The first brake disc on each spindle has to run 0.15 behind a fixed friction face. I need the piece between the spindle's end and that disc.

From the spindle's end, the fixed face lies 2.79 back, but this depth differs on every table, since housing, bearing and spindle tolerances add up in it. It can be measured at assembly. The end is 55 across with a 35 bore. The ring that clamps the disc from behind has a 60 mm face, and its 34.97 spigot passes through into the spindle. On a 45 circle stand four 6 mm dowels, 90° apart, and an M6 screw 27° to each side of every dowel. The rear bearing's inner ring, bore 55, ends 0.3 ahead of the spindle's end. There is room to 90 across.

The dowels carry up to 487 N m when the brake slips. All of it runs in oil. Quantity: 160 a year.

A fixed thickness can't hold a 0.15 gap at the end of a long tolerance chain, so this spacer is ground to fit. Its nominal thickness is 2.79 + 0.15 = 2.94.

It is laser-cut from C45, and both faces are ground parallel.

- **Outside:** 60, the same as the clamping ring's face. The thin disc is then gripped over equal areas and isn't dished. The spacer also overlaps the bearing's inner ring by 2.5, and so keeps it from creeping off.
- **Bore:** 35.2, clear of the spigot. The dowels locate the spacer.
- **Dowel holes:** 6 H7, reamed together with discs and spindle. They support each dowel right up to the disc; loose holes would leave 2.94 of it free to bend.
- **Screw holes:** eight of 6.6, with 4.2 of steel between each and the nearest dowel.

The model, in OpenSCAD:

```openscad
// Tail spacer. Ground to fit: the measured depth from the carrier's clamp face to the spindle's end, and one running gap.

$fn = 96;
eps = 0.01;

CLEAR_M6 = 6.6;
REAR_BEARING = [55, 90, 18];
REAR_SEAL = [60, 75, 8];
DOWEL_D = 6;
TAIL_Y = 76;
REAR_Y = TAIL_Y + REAR_BEARING[2];  // floor of the housing's rear counterbore
CARRIER_T = 4;
DISC_T = 0.61;
SHIM_T = 0.91;
DISC_GAP = (SHIM_T - DISC_T) / 2;
PACK_Y = REAR_Y + CARRIER_T;
DISC_Y = PACK_Y - DISC_GAP - DISC_T;
TAIL_END_Y = REAR_Y + 0.3;
TAIL_PCD = 45;
DISC_BORE = 35.2;
TAIL_DOWEL_ANGLES = [0, 90, 180, 270];
TAIL_SCREW_ASIDE = 27;
TAIL_SCREW_ANGLES = [for (a = TAIL_DOWEL_ANGLES, side = [-1, 1]) a + side * TAIL_SCREW_ASIDE];  // at 15 N m their friction takes 270 N m off the dowels

// Places on a bolt circle.
module round_about(diameter, angles) {
    for (a = angles)
        rotate([0, 0, a])
            translate([diameter / 2, 0, 0])
                children();
}

module drill(diameter, depth) {
    translate([0, 0, -eps])
        cylinder(d = diameter, h = depth + 2 * eps);
}

// For the tail's screws and dowels, in each piece that they pass.
module tail_holes(thickness, dowel_hole = DOWEL_D) {
    round_about(TAIL_PCD, TAIL_SCREW_ANGLES) drill(CLEAR_M6, thickness);
    round_about(TAIL_PCD, TAIL_DOWEL_ANGLES) drill(dowel_hole, thickness);
}

TAIL_SPACER_T = DISC_Y - TAIL_END_Y;
bore = DISC_BORE;
outside = REAR_SEAL[0];
thickness = TAIL_SPACER_T;

difference() {
    cylinder(d = outside, h = thickness);
    drill(bore, thickness);
    tail_holes(thickness);
}
```
